A 9.96 mm stainless rod slides through the aluminium rear cover of an air cylinder. This bush steadies it, keeps its seal in place and serves as the piston's end stop.

- Seat: 16 H7, 5.8 mm deep from the cover's inner face. It ends on a ledge that is open inside 14.6 mm.
- The bush must end flush with the inner face.
- Separate guides with 0.07 mm of play carry the side load; the bush must not share it.
- A polyurethane ring, 17 mm outside and 11 mm inside, strikes the inner face with an estimated 4.5 kN at worst.
- It must stay tight from -20 to 80 °C, with only grease from assembly.
- 1,500 a year.

The blow decides the material. After the edge chamfers, the bush rests on a ring from 14.6 to 15.6 mm, about 25 mm². There 4.5 kN makes 180 MPa, too much for porous sintered bronze, so I turn the bush from solid phosphor bronze. Seat and bore are cut in one chucking, which keeps them concentric.

The bore is 10.08 mm. That leaves 0.12 mm of play on the rod, or about 0.1 mm after the tightest press fit. Both are more than the guides' 0.07 mm, so the guides touch first.

The outside is 16.045 mm to js7, which gives 0.018 to 0.054 mm of interference. Aluminium outgrows bronze by about 16 x 60 x 5e-6 = 0.005 mm at 80 °C, so the loosest pair is still tight. All edges are broken by 0.2 mm, which also helps the bush to enter.

The part in build123d (millimetres):

```python
"""Rear rod bush."""

from build123d import *

BREAK = 0.2
PRESS = 0.045
ROD_BUSH_D = 16
REAR_BUSH_L = 5.8
ROD_BUSH_BORE = 10.08  # more play than the guides have, so that these alone take the side load
UP = (Align.CENTER, Align.CENTER, Align.MIN)
bore = ROD_BUSH_BORE
d = ROD_BUSH_D + PRESS
length = REAR_BUSH_L
edge = BREAK

with BuildPart() as ring:
    Cylinder(d / 2, length, align=UP)
    Hole(bore / 2)
    if edge:
        chamfer(ring.edges().filter_by(GeomType.CIRCLE), edge)

result = ring.part
```
